- Carries 10 litres of pesticide or fertiliser under a drone. Datum: centre of the frame's underside, y rearward, z up, mm.
- Hangs at z = −10 from M5 screws at (±92, −122), (±92, 104).
- Pump plate below, at z = −158: M5 at (±37, −90), (±37, −48). Its tongue, 40 wide narrowing to 18, rises 26 higher at y = −124 to −129.
- Filler neck: 50 spigot at (0, 266), z = −14. Outlet neck: 22 spigot at (0, 80), z = −190. Both joints are permanent.
- Legs at y = ±66: inner sides at x = ±144 by the frame, ±180 at z = −86.
- Eight spare M3 points on the front.
- All screws must come out for service. Leaks are unacceptable.
- Liquid at 3 g: 294 N.
- 100 a year.

A closed, hollow shape in a hundred copies suits rotomoulding, and HDPE resists farm chemicals and can be welded to its necks. The wall is 3 mm, with 14 mm outer radii so that the powder coats the corners.

The sides follow the legs: 139 mm from the middle at the top, 170 mm at the belt. Below the belt they slope in at 31° towards a floor 100 mm wide, and a conical sump leads to the outlet. I estimate 11 litres brimful.

The screws go into metal inserts, each in a blind boss that closes over it inside the tank, so only the two mouths break the wall. At 3 g a hanger carries about 74 N of liquid. Two grooves stiffen the flat top. A channel in the front clears the pump plate's tongue, and a rearward arm brings the filler out from under the frame.

CAD program (build123d, mm):

```python
"""Tank. The wall is unbroken but for its two mouths. The frame's underside, the brief's z = 0, is z = 340 here; x and y are the brief's."""

import functools
import math
from build123d import *

TANK_T, TANK_R, TANK_TOP, TANK_BELT, TANK_BOTTOM = 3, 14, 330, 254, 182
TANK_FRONT = ((50, TANK_BOTTOM), (170, TANK_BELT), (139, TANK_TOP))  # half width, height
TANK_SIDE = ((-126, TANK_BOTTOM), (-176, 232), (-170, TANK_TOP), (142, TANK_TOP), (142, 215), (122, TANK_BOTTOM))
TANK_PLAN = ((55, -184), (180, -90), (180, 150))
NOTCH, NOTCH_SLOPE = ((56, -60), (11, 30)), 13  # half section of the channel between the two front lobes
SUMP_Y = 80
SUMP_Z = 136
OUTLET_L = 14
OUTLET_SPIGOT = 22
FILLER_Y, FILLER_W, FILLER_Z, FILLER_TOP = 266, 96, 278, 326
NECK_SPIGOT = 50
TANK_HANGERS = [(x, y) for x in (-92, 92) for y in (-122, 104)]
TANK_BEADS = (-60, 50)  # stiffen the top
TANK_STUDS = [(x, z) for x in (-39, 39) for z in (250, 302)]  # spare fixing points on the front
PUMP_HANGERS = [(x, y) for x in (-37, 37) for y in (-90, -48)]
NUT_D = {3: 6, 5: 9}
NUT_L = {3: 8, 5: 12}
SUB, BASE = Mode.SUBTRACT, (Align.CENTER, Align.CENTER, Align.MIN)


def polar(r, angle):
    return r * math.cos(math.radians(angle)), r * math.sin(math.radians(angle))


def both_sides(half):
    return [*half, *((-x, y) for x, y in reversed(half))]


def rod(d, a, b, mode=Mode.ADD):
    """A round boss or hole from a to b."""
    way = Vector(b) - Vector(a)
    add(Solid.make_cylinder(d / 2, way.length, Plane(a, z_dir=way)), mode=mode)


def holes(d, places, z0, z1, mode=SUB):
    with Locations(*[(x, y, z0) for x, y in places]):
        Cylinder(d / 2, z1 - z0, align=BASE, mode=mode)


def chamfered(steps):
    """Corners (radius, place) of a turned outline given as (diameter, place) or (diameter, place, chamfer)."""
    points, out = [Vector(s[0] / 2, s[1]) for s in steps], []
    for k, (p, s) in enumerate(zip(points, steps)):
        out += [p + (q - p).normalized() * s[2] for q in (points[k - 1], points[(k + 1) % len(points)])] if len(s) > 2 else [p]
    return [(p.X, p.Y) for p in out]


def turned(steps, axis=Axis.Z, mode=Mode.ADD):
    with BuildSketch(Plane.XZ) as section:
        with BuildLine():
            Polyline([p if axis == Axis.Z else p[::-1] for p in chamfered(steps)], close=True)
        make_face()
    revolve(section.sketch, axis, mode=mode)


def outline(points, radius=0, plane=Plane.XY):
    with BuildSketch(plane) as shape:
        with BuildLine():
            Polyline(points, close=True)
        make_face()
        if radius:
            fillet(shape.vertices(), radius)
    return shape.sketch


def grown(points, by, plane):
    with BuildSketch(plane) as shape:
        add(outline(points))
        if by:
            offset(amount=by, kind=Kind.INTERSECTION)
    return shape.sketch


@functools.cache
def tank_form(inset):
    """The tank's outside, or with the wall as inset its room."""
    with BuildPart() as form:
        extrude(grown(both_sides(TANK_FRONT), -inset, Plane.XZ), 300, both=True)
        extrude(grown(TANK_SIDE, -inset, Plane.YZ), 300, both=True, mode=Mode.INTERSECT)
        extrude(grown(both_sides(TANK_PLAN), -inset, Plane.XY), 400, both=True, mode=Mode.INTERSECT)
        fillet(form.edges(), TANK_R - inset)
        with BuildSketch(Plane((0, *TANK_SIDE[0]), x_dir=(-1, 0, 0), z_dir=(0, *polar(1, -NOTCH_SLOPE)))) as notch:
            Polygon(both_sides([(x + 0.6 * inset, z + inset) for x, z in NOTCH]), align=None)
            fillet(notch.vertices().group_by(Axis.Y)[-1], 6 + inset)
        extrude(amount=165, both=True, mode=SUB)
        fillet(form.edges(Select.NEW), 6.5 - inset)
        for y in TANK_BEADS:
            rod(28 + 2 * inset, (-200, y, TANK_TOP + 10), (200, y, TANK_TOP + 10), SUB)
        with BuildPart() as filler:
            with BuildSketch(Plane.XY.offset(FILLER_Z + inset)):
                with Locations((0, FILLER_Y - 80)):
                    SlotCenterToCenter(160, FILLER_W - 2 * inset, rotation=90)
            extrude(amount=FILLER_TOP - FILLER_Z - 2 * inset)
            fillet(filler.edges().filter_by(Plane.XY), TANK_R - inset)
        fillet(form.edges(Select.NEW), 3 + inset)
        with Locations((0, SUMP_Y, SUMP_Z + OUTLET_L + inset)):
            Cone(22 - 0.7 * inset, 38 - 0.7 * inset, 40, align=BASE)
        fillet(form.edges(Select.NEW), 2 + inset)
        fillet(form.edges().sort_by(Axis.Z)[0], 6.5 - inset)
    return form.part


def tank_face(k, x, z):
    """The plane of the tank's front (k = 1) or chin (k = 0) at that place, looking outward."""
    (y0, z0), (y1, z1) = TANK_SIDE[k], TANK_SIDE[k + 1]
    return Plane((x, y0 + (y1 - y0) * (z - z0) / (z1 - z0), z), x_dir=(1, 0, 0), z_dir=(0, z0 - z1, y1 - y0))


SPARE_NUTS = [tank_face(1, x, z) for x, z in TANK_STUDS] + [tank_face(0, x, z) for x in (-38, 38) for z in (194, 222)]
TANK_NUTS = [Plane((x, y, TANK_TOP)) for x, y in TANK_HANGERS] + [Plane((x, y, TANK_BOTTOM), x_dir=(1, 0, 0), z_dir=(0, 0, -1)) for x, y in PUMP_HANGERS]
INSERTS = [(5, face) for face in TANK_NUTS] + [(3, face) for face in SPARE_NUTS]


@functools.cache
def insert_boss(m, cover):
    """An insert's room, or with the wall as cover the dome that closes over it inside the tank."""
    with BuildPart() as boss:
        d = NUT_D[m] + 2 * cover
        rod(d, (0, 0, -cover / 2), (0, 0, -NUT_L[m] - cover))
        if cover:
            fillet(boss.edges().sort_by(Axis.Z)[0], cover)
            turned(((0, 1 - cover), (d + 3, 1 - cover), (d, -0.5 - cover), (0, -0.5 - cover)))
    return boss.part


with BuildPart() as part:
    add(tank_form(0))
    add(tank_form(TANK_T), mode=SUB)
    add([face.location * insert_boss(m, TANK_T) for m, face in INSERTS])
    add([face.location * insert_boss(m, 0) for m, face in INSERTS], mode=SUB)
    holes(NECK_SPIGOT, [(0, FILLER_Y)], FILLER_TOP - 5, FILLER_TOP)
    holes(OUTLET_SPIGOT, [(0, SUMP_Y)], SUMP_Z, SUMP_Z + OUTLET_L + 5)

result = part.part
```
